A drone's nose camera tilts between two cheeks under the belly. The cheeks and their mounting are split level at z 12; this is the lower half. Coordinates in mm: x from the middle line, y rearward from the rotors' centre, z from the floor.

- Camera: 22.1 wide, its back rounded to 8.4 about the tilt axis; trunnions 3.5 across on y -85, z 12, out to x ±15.4. Each has a key at x 13.35 to 15.4, 2.4 thick, reaching 4.8 rearward when level. Stop it there; it swings upward as the camera turns down.
- An O-ring on each trunnion, 1 thick, squeezed to 0.8 against the camera's side.
- Upper half: 1.4 x 4 screws come down at (±14.6, -88.6), heads at z 13.
- Belly above: pilots for 1.7 screws at (±12.5, -66.5); cooling slots within x ±7, y -68.5 to -63.5, to stay open.
- Stay 3 above the floor.
- Tilt friction about 15 N·mm.
- 100,000 a year.

The O-rings set the cheeks' inner faces: half the camera's width plus 0.8, so x ±11.85. Each cheek is a half disc of 8.3 mm radius centred at y -83, and ends 3.7 mm above the floor. It carries half of a 3.7 mm bearing on the tilt axis.

Behind the axis the cheek is hollow for the key, and a rib ends there at z 10.8, just where the level key's underside lies. That is the level stop. Ahead of the axis the cheek stays solid, for pilots 3.6 mm deep that take the upper half's screws.

A plate 1 mm thick and 30.8 mm wide joins the cheeks and runs back to the belly screws. I fork it between them, which leaves the cooling slots open.

Everything opens upward or downward from the joint, so it moulds in a plain two-part tool. ABS suits the thread-forming screws.

The model, in FreeCAD:

```python
"""Yoke bottom."""

import FreeCAD as App
import Part
from FreeCAD import Vector
from math import degrees, radians, tan

WALL = 0.9
DRAFT = 1
SIDES = (1, -1)
CLEAR = 2
SMALL_PILOT = 1.1
SMALL_LONG = 4
PILOT_SPARE = 0.6
TILT_Y = -85
TILT_Z = 12
BELLY = 13.5
CAMERA_WIDE = 22.1
TRUNNION_D, TRUNNION_END, KEY_R, KEY_THICK = 3.5, 15.4, 4.8, 2.4
RING_GAP = 0.8
CHEEK_Y = -83
CHEEK_IN, CHEEK_OUT, CHEEK_R, CHEEK_DISC, CHEEK_DISC_OUT = CAMERA_WIDE / 2 + RING_GAP, 17.4, 8.3, 5.5, 18.6
CHEEK_SCREWS, CHEEK_SCREW_Z = [(side * 14.6, CHEEK_Y - 5.6) for side in SIDES], TILT_Z + 1
YOKE_FRONT, YOKE_BACK, YOKE_END, YOKE_SCREWS = -75.8, -73.4, -63.5, [(side * 12.5, -66.5) for side in SIDES]
YOKE_LOW, YOKE_NOTCH = TILT_Z - 1, (9, -69.5)  # the plate is forked between its screws


def slope(angle):
    return tan(radians(angle))


def outline(points):
    return Part.Face(Part.makePolygon([*points, points[0]]))


def patch(x0, x1, y0, y1):
    return [(x0, y0), (x1, y0), (x1, y1), (x0, y1)]


def drafted(points, start, end, angle=DRAFT):
    """The anticlockwise outline, true to size at height start, narrowing by angle toward height end."""
    inset = abs(end - start) * slope(angle)
    rise = Vector(0, 0, end - start)
    base = [Vector(x, y, start) for x, y in points]
    count = len(base)
    inward = []  # for the side that leaves each corner
    for i in range(count):
        along = (base[(i + 1) % count] - base[i]).normalize()
        inward.append(Vector(-along.y, along.x, 0))

    faces, arrive, leave, arcs = [outline(base)], [], [], {}
    for i, corner in enumerate(base):
        n0, n1 = inward[i - 1], inward[i]
        far = corner + rise
        if n0.cross(n1).z > 0:
            point = far + (n0 + n1) * (inset / (1 + n0.dot(n1)))
            arrive.append(point)
            leave.append(point)
        else:  # an inner corner opens into a cone
            arrive.append(far + n0 * inset)
            leave.append(far + n1 * inset)
            middle = far + (n0 + n1).normalize() * inset
            arcs[i] = Part.Arc(arrive[i], middle, leave[i]).toShape()
            edge = Part.LineSegment(corner, arrive[i]).toShape()
            faces.append(edge.revolve(corner, Vector(0, 0, -1), degrees(n0.getAngle(n1))))

    edges = []
    for i in range(count):
        j = (i + 1) % count
        faces.append(outline([base[i], base[j], arrive[j], leave[i]]))
        if i in arcs:
            edges.append(arcs[i])
        edges.append(Part.LineSegment(leave[i], arrive[j]).toShape())
    faces.append(Part.Face(Part.Wire(edges)))
    return Part.makeSolid(Part.makeShell(faces))


def across(points, x0, x1):
    """A side outline of (y, z) points, run from x0 to x1."""
    return outline([Vector(x0, y, z) for y, z in points]).extrude(Vector(x1 - x0, 0, 0))


def rib(x0, x1, y0, y1, root, tip):
    """A rib or block that has these sizes at its tip."""
    grow = abs(tip - root) * slope(DRAFT * 0.6)
    return drafted(patch(x0 - grow, x1 + grow, y0 - grow, y1 + grow), root, tip, DRAFT * 0.6)


def hole(at, d, start, end):
    return Part.makeCylinder(d / 2, abs(end - start), Vector(at[0], at[1], min(start, end)))


def on_tilt_axis(profile, y=TILT_Y):
    """An outline of (r, x) points, revolved about the tilt axis, or about a line beside it."""
    face = outline([Vector(x, y, TILT_Z + r) for r, x in profile])
    return face.revolve(Vector(0, y, TILT_Z), Vector(1, 0, 0), 360)


def cheek_room(way):
    """The hollow of one cheek above (1) or below (-1) the tilt axis, and the trunnion's bearing."""
    room = on_tilt_axis([(0, CHEEK_IN), (CHEEK_R - WALL - 0.2, CHEEK_IN), (CHEEK_R - WALL - 0.2, CHEEK_OUT), (0, CHEEK_OUT)], CHEEK_Y)
    room = room.common(drafted(patch(CHEEK_IN + 1.1, CHEEK_OUT - 1.25, TILT_Y - KEY_THICK / 2 - 0.07, CHEEK_Y + CHEEK_R), TILT_Z, TILT_Z + way * (CHEEK_R + 1)))  # in the upper half, its front wall stops the key, camera down
    bearing = on_tilt_axis([(0, 0), (TRUNNION_D / 2 + 0.1, 0), (TRUNNION_D / 2 + 0.1, TRUNNION_END), (0, TRUNNION_END)])
    return [room, bearing]


def yoke_half(way):
    """Both cheeks' shells on one side of the tilt axis, with their plate under the belly."""
    end, rise = TILT_Z + way * (CHEEK_R + 1), (CHEEK_R, 3.5)[way < 0]
    cheek = on_tilt_axis([(0, CHEEK_IN), (CHEEK_R, CHEEK_IN), (CHEEK_R, CHEEK_OUT - 1.2), (CHEEK_R - 1, CHEEK_OUT - 0.2), (CHEEK_DISC + 0.2, CHEEK_OUT), (CHEEK_DISC, CHEEK_DISC_OUT - 0.5), (CHEEK_DISC - 0.6, CHEEK_DISC_OUT + 0.2), (0, CHEEK_DISC_OUT + 0.2)], CHEEK_Y)
    cheek = cheek.fuse(across([(CHEEK_Y + 1, TILT_Z), (YOKE_BACK, TILT_Z), (YOKE_BACK - 0.6, TILT_Z + way * rise), (CHEEK_Y + 1, TILT_Z + way * (CHEEK_R - 0.3))], CHEEK_IN, CHEEK_OUT - 3))
    cheek = cheek.common(drafted(patch(CHEEK_IN, CHEEK_DISC_OUT, TILT_Y - 12, YOKE_END), TILT_Z, end))
    for tool in cheek_room(way):
        cheek = cheek.cut(tool)
    if way < 0:  # stops the key, camera level
        cheek = cheek.fuse(rib(CHEEK_IN + WALL / 2, CHEEK_OUT - WALL, TILT_Y + KEY_R - 1.6, TILT_Y + KEY_R - 0.4, TILT_Z - CHEEK_R + 1.1, TILT_Z - KEY_THICK / 2))
    cheek = cheek.removeSplitter()

    x, y = YOKE_NOTCH
    plate = [(CHEEK_OUT - 2, YOKE_FRONT), (CHEEK_OUT - 2, YOKE_END), (x + 1, YOKE_END), (x - 1, y)]
    half = drafted([*plate, *[(-u, v) for u, v in reversed(plate)]], TILT_Z, BELLY if way > 0 else YOKE_LOW)  # it runs right across, between the cheeks
    half = half.fuse(cheek).fuse(cheek.mirror(Vector(0, 0, 0), Vector(1, 0, 0)))
    for at in YOKE_SCREWS:
        half = half.cut(hole(at, CLEAR, YOKE_LOW, BELLY))
    return half.removeSplitter()


yoke = yoke_half(-1)
for at in CHEEK_SCREWS:
    yoke = yoke.cut(hole(at, SMALL_PILOT, TILT_Z, CHEEK_SCREW_Z - SMALL_LONG - PILOT_SPARE))

result = yoke.removeSplitter()
Part.show(result)
```
